The free-running wheels of a tracked robot are acetal, and a day in the sun heats them by 40 K. Each turns on two steel bearings, 12 × 24 × 6 mm, and this part seats them in the wheel. The outer faces of the bearings must lie 76 mm apart. The wheel will be bored to suit, up to 30 mm across and 76 mm deep, where a lip with an 18 mm opening stops the part. On the smallest wheel a guide groove goes down to 40 mm diameter. The bearings' outer rings must not creep round when warm. The track loads a wheel with up to 300 N. Ten wheels a robot make 2,000 a year, and water gets at them.

Acetal grows about ten times as fast as steel. Over a 24 mm seat and 40 K that opens a gap of almost 0.1 mm, and the rings would creep. Aluminium opens only 24 × 12×10⁻⁶ × 40 = 0.012 mm. I bore the seats to 23.99 mm, so a ring that starts 0.01 tight ends about line to line. That alone does not stop the creep: the outer rings turn with the wheel, so the load travels round them, and 0.010 − 0.012 = −0.002 mm leaves no squeeze to hold them. So I bond the outer rings into their seats with a bearing retaining compound that fills gaps up to 0.1 mm, which holds them when the squeeze is gone. It is of medium strength, so that a worn bearing can still be pulled, and is kept off the seals. The bearing at the lip can't pass its 18 mm opening, and can be pulled only after the sleeve has been pressed out of the wheel.

The part is a tube turned from 6061-T6 bar, 76 mm long, with a 6 mm deep seat at each end. The 22 mm bore between them leaves a 1 mm shoulder that each bearing is pressed against, which fixes their distance whatever the plastic does.

An outside diameter of 28 mm gives a 2 mm wall round the bearings and leaves 6 mm of acetal under the guide groove. Part of the outside is knurled, to keep its hold when the acetal is warm. The model leaves the knurl out: it runs from 8 to 38 mm from the end that goes into the wheel last, so that the plain end leads. Both ends are chamfered 0.5 mm to start the press fits.

The model, in CadQuery:

```python
"""Wheel sleeve."""

import cadquery as cq

WHEEL_W = 78
B6901 = (12, 24, 6, 15.8)
WHEEL_SLEEVE_D = 28
WHEEL_SLEEVE_BORE = 22
WHEEL_LIP = 2
WHEEL_SLEEVE_L = WHEEL_W - WHEEL_LIP
WHEEL_SEAT = B6901[1] - 0.01  # the outer rings are bonded in with retaining compound

BREAK = 0.5  # lead-in chamfer

sleeve = (
    cq.Workplane("XY")
    .circle(WHEEL_SLEEVE_D / 2)
    .circle(WHEEL_SLEEVE_BORE / 2)
    .extrude(WHEEL_SLEEVE_L)
    .faces(">Z")
    .workplane()
    .hole(WHEEL_SEAT, B6901[2])
    .faces("<Z")
    .workplane()
    .hole(WHEEL_SEAT, B6901[2])
    .faces("<Z or >Z")
    .edges()
    .chamfer(BREAK)
)

result = sleeve
```
